- Keeps spills out of a tube shaker by closing the gap between its moving hot plate and the fixed deck, also with the tube holder off.
- Datum: the plate's top face and centre.
- Plate: 126 × 108 mm, corners of 4 mm radius. A groove round its edge is 1.5 mm high and 0.8 mm deep, centred 2 mm below the datum.
- Deck: opening 139 × 119 mm, centred on the orbit's axis. Round it is a flat kerb, 161.5 × 125.5 mm outside, 2.5 mm below the datum.
- Motion: the plate orbits on a 1.5 mm radius at up to 1,500 rpm, 900 million turns in all.
- Room: the holder sweeps 0.5 mm above the datum. Leads pass under the front edge 10 mm below it.
- The plate must come free without tools before the deck is lifted.
- Water, 70% ethanol, and a plate at up to 105 °C.
- 1,500 a year.

A flat membrane would be stretched on every turn, so the gap is closed by a U-shaped fold that bends instead. EPDM stands the water, ethanol and 105 °C, and compression moulding forms bead, fold and rim in one piece.

- **Fold:** its legs stand 2.1 mm apart. An orbit of 1.5 mm leaves at least 0.6 mm, so they do not rub. It hangs to 8.7 mm below the plate's top, clear of the leads.
- **Wall:** 0.9 mm, thin so that it bends easily.
- **Bead:** 1.8 mm high in the 1.5 mm groove. The squeeze seals it, and it pulls out by hand.
- **Rim:** 156 × 125 mm and 1 mm thick, bonded centred on the kerb. Its top is 1.5 mm below the plate's, so a full fold overflows on to the deck before it floods the plate. Bonded where it lies unstrained, the rim would sit 1.5 mm aside, and the plate's 3 mm swing would shut the 2.1 mm fold.

The fold's life over 900 million turns is still to be tested.

The model, in build123d:

```python
"""Boot. Closes the deck round the hot plate: a bead in the plate's groove, a fold that takes the orbit, and a rim bonded to the kerb.
What runs off the tube holder gathers in the fold, and overflows on to the deck below the plate's top."""

from build123d import *

DECK_Z = 123
KERB_H = 1.5
KERB_R = 12
PLATE = (126, 108)
PLATE_R = 4
PLATE_TOP = 127
BOOT, BOOT_T, BOOT_RIM_T, FOLD_GAP, FOLD_W, FOLD_DROP = (156, 125), 0.9, 1, 0.8, 3.9, 8.7
GROOVE_DEPTH = 0.8
GROOVE_DROP = 2
BEAD_W = 1.8


def slab(size, r, z0, z1, taper=0, at=(0, 0)):
    """A rounded rectangle at z0 that narrows by taper on its way to z1."""
    with BuildPart(mode=Mode.PRIVATE) as body:
        with BuildSketch(Plane.XY.offset(z0)):
            with Locations(at):
                RectangleRounded(*size[:2], r) if r else Rectangle(*size[:2])
        extrude(amount=abs(z1 - z0), dir=(0, 0, z1 - z0), taper=taper)
    return body.part


def grown(size, by):
    return size[0] + 2 * by, size[1] + 2 * by


rim, x = DECK_Z + KERB_H - PLATE_TOP, PLATE[0] / 2
with BuildPart() as boot:
    with BuildSketch(Plane.XZ):
        with Locations((x + FOLD_GAP + FOLD_W / 2, 0)):
            SlotOverall(2 * FOLD_DROP, FOLD_W, rotation=90)
            SlotOverall(2 * (FOLD_DROP - BOOT_T), FOLD_W - 2 * BOOT_T, rotation=90, mode=Mode.SUBTRACT)
        split(bisect_by=Plane.XZ.offset(-rim), keep=Keep.TOP)
        with Locations((x - GROOVE_DEPTH, -GROOVE_DROP)):
            RectangleRounded(GROOVE_DEPTH + FOLD_GAP + BOOT_T, BEAD_W, 0.3, align=(Align.MIN, Align.CENTER))
    sweep(path=slab(PLATE, PLATE_R, 0, 1).faces().sort_by(Axis.Z)[0].outer_wire())
    throat = FOLD_GAP + FOLD_W - BOOT_T
    add(slab(BOOT, KERB_R - 1, rim, rim + BOOT_RIM_T) - slab(grown(PLATE, throat), PLATE_R + throat, rim, rim + BOOT_RIM_T))

result = boot.part
```
